Design the right half of a walking toy's gearbox; it also carries that side's leg and arm pivots. Datum: crank axis, X rearward, Y up, depth from the middle plane where the left half meets it. Units are mm.

- Crank hub: 8.4 diameter.
- Gear pins, 2 x 20, centred on the plane: (10, -5.8), (16.1, -14.4), (16.1, -24.5). Largest wheel: 18.9 diameter, on the crank.
- Motor, 20 x 15 x 25: axis along X at Y -24.5, 4 beyond the plane; front face at X 2.1.
- Leg carrier: bore 5.45 at (-14, -23), depth 17.3 to 20.3. It swings 8.5 degrees each way.
- Arm lever: bore 3.85 at (-76, 10), from depth 17.5. Its 13.6 hub also turns in a 13.9 hole in the body, at depth 25.3 to 27.
- Body sockets: bore 3.55 at (-28, -33.5), (18, -39), (20, 2.5), faces at depth 13.3.
- Left half: three screws 2.6 x 8 at (-15.6, -8.4), (30, -28), (-18, -40.6). Its spigots there, 5.2 diameter, reach 1.2 into this half.

If a foot is held, the crank bearing takes 38 N and the leg pivot 36 N. The gears are greased. Yearly need: 200,000.

Every axis of the drive is fixed by this half and its mate, so I put them all in one moulding. ABS holds its size, and injection moulding gives bearings, studs and pegs without machining.

The side wall is 1.5 mm thick, at depth 11.6 to 13.1. The crank hub turns in an 8.65 mm hole: 38 N on 8.4 x 1.5 mm is 3 MPa, light enough for greased plastic. Bosses inside take the gear pins, and ribs seat the motor.

The leg's stud is 7.2 mm thick at the wall and 5.2 mm in the carrier. Its root sees 36 N x 5.7 mm, about 6 MPa. Two rails reach to depth 17.2, so the carrier slides on narrow edges and tilts little.

The arm pivot stands about 65 mm ahead of the box. A bracket of T section carries it, with a 5.6 mm flange and a 1.6 mm web. It is slender, so it only places the lever and backs it; the body's hole round the lever's hub takes the side load of a held arm. Three pegs enter the body's sockets. Three screw wells open outward, so the box closes from this side.

CAD program (build123d, mm):

```python
"""Gearbox right. The crank axis is at X 0, Y 158. Depth is drawn along +Z; the finished part is mirrored, so there it runs along -Z."""

import functools
import math
from collections import namedtuple
from build123d import *

LEFT, RIGHT = 1, -1
WALL = 1.7
SKIN_DRAFT = 3
DRAFT = 1
PIN_DRAFT = 0.6
ROOT = 0.4
FAR = 70
Half = namedtuple("Half", "outer room beyond extras")  # a moulding: outside, hollow, all past the parting, and what stands across it


def polar(at, radius, degrees):
    return at[0] + radius * math.cos(math.radians(degrees)), at[1] + radius * math.sin(math.radians(degrees))


def heading(a, b):
    return math.degrees(math.atan2(b[1] - a[1], b[0] - a[0]))


def box_corners(x0, y0, x1, y1, radius=0):
    return [(x0, y0, radius), (x1, y0, radius), (x1, y1, radius), (x0, y1, radius)]


def grown(corners, by):
    """Corners (x, y) or (x, y, radius), counter-clockwise, with each side moved outward."""
    out = []
    for a, b, c in zip([corners[-1], *corners], corners, [*corners[1:], corners[0]]):
        p, q = ((Vector(*v[:2]) - Vector(*u[:2])).normalized() for u, v in ((a, b), (b, c)))
        shift = Vector(p.Y + q.Y, -p.X - q.X) * (by / (1 + p.dot(q)))
        radius = b[2] + by * math.copysign(1, p.cross(q).Z) if len(b) > 2 and b[2] else 0
        out.append((b[0] + shift.X, b[1] + shift.Y, radius))
    return out


def outline(corners, z=0.0):
    """The lines of a closed outline in their order, with arcs at the corners that have a radius."""
    turns = []
    for a, b, c in zip([corners[-1], *corners], corners, [*corners[1:], corners[0]]):
        at = Vector(b[0], b[1], z)
        p, q = ((Vector(v[0], v[1], z) - at).normalized() for v in (a, c))
        radius, half = b[2] if len(b) > 2 else 0, math.acos(p.dot(q)) / 2
        leg, rise = radius / math.tan(half), radius / math.sin(half) - radius
        turns.append((at + p * leg, at + (p + q).normalized() * rise, at + q * leg) if radius > 0 else (at,))
    edges = []
    for turn, following in zip(turns, [*turns[1:], turns[0]]):
        edges += [Edge.make_three_point_arc(*turn)] if len(turn) > 1 else []
        edges.append(Edge.make_line(turn[-1], following[0]))
    return edges


def slab(corners, z0, z1, draft=DRAFT, grow=0.0):
    """A prism with this outline at z0, which widens towards z1 by its draft (negative: narrows)."""
    near = outline(grown(corners, grow), z0)
    if not draft:
        return Solid.extrude(Face(Wire(near)), (0, 0, z1 - z0))
    far = outline(grown(corners, grow + abs(z1 - z0) * math.tan(math.radians(draft))), z1)
    faces = [Face(Wire(near)), Face(Wire(far))]
    for a, b in zip(near, far):
        if a.geom_type == GeomType.LINE:
            faces.append(Face(Wire.make_polygon([a @ 0, a @ 1, b @ 1, b @ 0])))
        else:
            axis = Axis(a.arc_center, (a % 0).cross(a % 0.5))
            faces.append(Face.revolve(Edge.make_line(a @ 0, b @ 0), math.degrees(a.length / a.radius), axis))
    return Solid(Shell(faces))


def dish(corners, z0, z1, radius, draft=DRAFT, grow=0.0):
    """A slab with a radius round its face at z0."""
    prism = slab(corners, z0, z1, draft, grow)
    return prism.fillet(radius, min(prism.faces(), key=lambda face: abs(face.center().Z - z0)).edges())


def blend(part, feature, radius, mode=Mode.SUBTRACT, past=-0.3):
    """Takes a wall or rib out of a room, or adds it to a body, and rounds the inside corner at its root, past that level."""
    add(feature, mode=mode)
    fillet([edge for edge in part.edges(Select.NEW) if (edge @ 0.5).Z > past], radius)


def turned(at, *profile):
    """A round feature along Z from its (diameter, z) corners."""
    face = Face(Wire.make_polygon([(d / 2, 0, z) for d, z in profile]))
    return Solid.revolve(face, 360, Axis.Z).moved(Pos(*at))


def wider(d, length, draft=PIN_DRAFT):
    return d + 2 * abs(length) * math.tan(math.radians(draft))


def peg(at, d, z0, z1, draft=PIN_DRAFT):
    """A pin or hole of diameter d at z0, which widens towards z1 by its draft (negative: narrows)."""
    return turned(at, (0, z0), (d, z0), (wider(d, z1 - z0, draft), z1), (0, z1))


def rib(a, b, z0=-3, thick=1.1, z1=FAR / 2 + 10):
    """A rib from a to b with its edge at z0, thickening towards the wall."""
    length = math.dist(a, b)
    return slab(box_corners(0, -thick / 2, length, thick / 2), z0, z1, PIN_DRAFT).moved(Pos(*a) * Rot(0, 0, heading(a, b)))


def below(z=0.0):
    return Solid.make_box(900, 900, 200, Plane((-450, -350, z - 200)))


def moulding(half):
    """The piece between the two sides of its mould."""
    with BuildPart() as piece:
        add(half.outer)
        add(half.room, mode=Mode.SUBTRACT)
        add(half.beyond, mode=Mode.SUBTRACT)
        if half.extras:
            add(half.extras)
    return piece.part


PILOT_D = 2.1
CLEAR_D = 2.9
BOSS_D, WELL_D, WELL_BOSS_D = 5.2, 5.5, 7.8
SPIGOT, SCREW_SEAT = 1.2, 2.8


def spigot(at, z=0.0):
    return turned(at, (PILOT_D + 0.3, z - SPIGOT), (BOSS_D - 0.6, z - SPIGOT), (BOSS_D - 0.04, z - SPIGOT + 0.3), (BOSS_D, z + 0.6), (PILOT_D, z + 0.6), (PILOT_D, z - SPIGOT + 0.3))


def well(at, z=0.0):
    return turned(at, (0, z), (CLEAR_D, z), (CLEAR_D, z + SCREW_SEAT), (WELL_D, z + SCREW_SEAT), (wider(WELL_D, FAR), z + FAR), (0, z + FAR))


CRANK = (0, 158)
HIP = (-14, 135)
SHOULDER = (-76, 168)
PEG = (0, 143)
BOX_IN, BOX_OUT = 11.6, 13.1
CARRIER_IN = 17.3
CARRIER_OUT = 20.3
FLOOR = 27
PLAY = 0.2
BOX_MOUNTS, MOUNT_PIN_D = [(-28, 124.5), (18, 119), (20, 160.5)], 3.4
PIN_D = 2
MODULE = 0.5
CENTRE_PLAY = 0.05
PINION_TEETH = 10
SECOND_TEETH = 30
THIRD_TEETH = 32
WHEEL_TEETH = 36
THIRD = polar(CRANK, MODULE * (PINION_TEETH + WHEEL_TEETH) / 2 + CENTRE_PLAY, -30)
SECOND = polar(THIRD, MODULE * (PINION_TEETH + THIRD_TEETH) / 2 + CENTRE_PLAY, -55)
CROWN = polar(SECOND, MODULE * (PINION_TEETH + SECOND_TEETH) / 2 + CENTRE_PLAY, -90)
MOTOR_FACE, MOTOR_LEVEL, MOTOR_D, MOTOR_FLAT, MOTOR_LONG = CROWN[0] - 14, 4, 20, 15, 25
CROWN_LEVELS, SECOND_LEVELS, THIRD_LEVELS = (0.4, MOTOR_LEVEL + 2.75, MOTOR_LEVEL + 4.25), (-1, 2.4, 4.9), (-6, -0.6, 1.9)
GEAR_PIN_LONG = 20
CRANK_HUB_D = 8.4
BOX = [(MOTOR_FACE - MOTOR_LONG - 2.1, 122, 1), (25.5, 122, 3), (25.5, 151, 6), (7, 169, 6), (-11, 169, 8), (-11, 145, 2.5), (MOTOR_FACE - MOTOR_LONG - 2.1, 145, 1)]
BOX_SCREWS = [(-15.6, 149.6), (30, 130), (-18, 117.4)]
STUD_D, STUD_SHOULDER_D, SHOULDER_PIN_D = 5.2, 7.2, 3.6
CARRIER_RAILS, CARRIER_RAIL_ENDS = (HIP[1] - 5.5, HIP[1] + 8), (-23.5, 12)
BRACKET_FROM, LEVER_SEAT = (-7, 165.5), CARRIER_IN + 0.1
BRACKET_FLANGE, BRACKET_WEB = (2, 5.6), (6.5, 1.6)  # high, wide
RUNNING = 0.25


def stud(at, z0, shoulder, end, deep):
    """A pin with a shoulder, on which a link or carrier turns under a washer-head screw."""
    return turned(at, (0, z0), (STUD_SHOULDER_D, z0), (wider(STUD_SHOULDER_D, shoulder - z0, -PIN_DRAFT), shoulder), (STUD_D, shoulder), (wider(STUD_D, end - shoulder, -PIN_DRAFT), end),
                  (PILOT_D, end), (wider(PILOT_D, deep, -PIN_DRAFT), end - deep), (0, end - deep))


def bracket():
    """A T section from the gearbox to the shoulder."""
    with BuildPart() as beam:
        for high, thick in (BRACKET_FLANGE, BRACKET_WEB):
            add(rib(BRACKET_FROM, SHOULDER, high, thick, -0.5))
        fillet(beam.edges(Select.NEW).sort_by(SortBy.LENGTH)[-2:], BRACKET_WEB[1] / 2)
    return beam.part


@functools.cache
def gearbox_half(side):
    wall = BOX_OUT - BOX_IN
    gears = ((CROWN, CROWN_LEVELS), (SECOND, SECOND_LEVELS), (THIRD, THIRD_LEVELS))
    with BuildPart() as outer:
        add(dish(BOX, BOX_OUT, -0.5, 1.5 * wall, DRAFT, wall - 0.1))
        # two rails on which the leg carrier slides
        blend(outer, [rib((CARRIER_RAIL_ENDS[0], y), (CARRIER_RAIL_ENDS[1], y), CARRIER_IN - 0.1, 1.2, BOX_OUT - 0.5) for y in CARRIER_RAILS], ROOT, Mode.ADD)
        add([turned(at, (0, -0.5), (5, -0.5), (4.7, BOX_OUT), (MOUNT_PIN_D, BOX_OUT), (MOUNT_PIN_D - 0.08, BOX_OUT + 3.2), (MOUNT_PIN_D - 0.7, BOX_OUT + 3.5), (0, BOX_OUT + 3.5)) for at in BOX_MOUNTS])
        add([rib(at, polar(at, 6, heading(at, PEG)), BOX_OUT, 3, -0.5) for at in BOX_MOUNTS])
        add([peg(at, WELL_BOSS_D, 5.5 if side == RIGHT else 7.5, -0.5) for at in BOX_SCREWS])
        # the hip's pivot
        add(stud(HIP, BOX_OUT - 0.5, CARRIER_IN, CARRIER_OUT + PLAY, 7.4))
        # a bracket with the shoulder lever's pivot; the two columns meet at the parting, so each lever is backed by the other
        add(bracket())
        pin_end = FLOOR - WALL - 1
        add(turned(SHOULDER, (0, -0.5), (wider(6.4, LEVER_SEAT), -0.5), (6.4, LEVER_SEAT), (SHOULDER_PIN_D, LEVER_SEAT), (SHOULDER_PIN_D - 0.14, pin_end - 0.4), (SHOULDER_PIN_D - 0.9, pin_end), (0, pin_end)))
        holes = [peg(CRANK, CRANK_HUB_D + RUNNING, BOX_IN - 0.5, BOX_OUT + 1)]
        holes += [well(at) if side == RIGHT else peg(at, PILOT_D - 0.1, 0, 9) for at in BOX_SCREWS]
        add(holes, mode=Mode.SUBTRACT)
    x, y = MOTOR_FACE, CROWN[1]
    seat = MOTOR_FLAT / 2 + side * MOTOR_LEVEL + 0.05
    with BuildPart() as room:
        add(dish(BOX, BOX_IN, -1, wall / 2))
        ribs = [rib((x + dx, y - 13), (x + dx, y + 13), z1=BOX_OUT) for dx in (-5, -20)] + [rib((x + 0.75, y - 13), (x + 0.75, y + 9), z1=BOX_OUT)]
        blend(room, ribs, ROOT)
        add([slab(box_corners(x - MOTOR_LONG, y - MOTOR_D / 2, x - 0.5, y + MOTOR_D / 2), min(seat, BOX_IN), -1, PIN_DRAFT, 0.03)])
        if side == LEFT:
            add(slab(box_corners(x - 0.6, y - 3.05, x + 2, y + 3.05), MOTOR_LEVEL + 3.05, -1, PIN_DRAFT))  # for the motor's nose
        else:
            add([peg(at, BOSS_D + 0.15, SPIGOT, -1) for at in BOX_SCREWS])
            add(slab(box_corners(BOX[0][0] - 3, y - 5, BOX[0][0] + 1, y + 5), 2, -1, SKIN_DRAFT))  # for the motor's leads
        ends = [levels[2] + 0.15 if side == LEFT else RUNNING - levels[0] for _, levels in gears]
        bosses = [turned(at, (PIN_D + 0.5, z), (3.9, z), (wider(3.9, BOX_OUT - z), BOX_OUT), (0, BOX_OUT), (0, GEAR_PIN_LONG / 2 + 0.2), (PIN_D + 0.02, GEAR_PIN_LONG / 2 + 0.2),
                         (wider(PIN_D + 0.02, GEAR_PIN_LONG / 2 - z), z + 0.2)) for (at, _), z in zip(gears, [max(z, 0) for z in ends])]
        add(bosses, mode=Mode.SUBTRACT)
        add(peg(SHOULDER, 3.2, LEVER_SEAT - 2, -1))
    return Half(outer.part, room.part, below(), [spigot(at) for at in BOX_SCREWS] if side == LEFT else [])


piece = moulding(gearbox_half(RIGHT))
about = Plane.XY

with BuildPart() as other:
    mirror(piece, about=about)

result = other.part
```
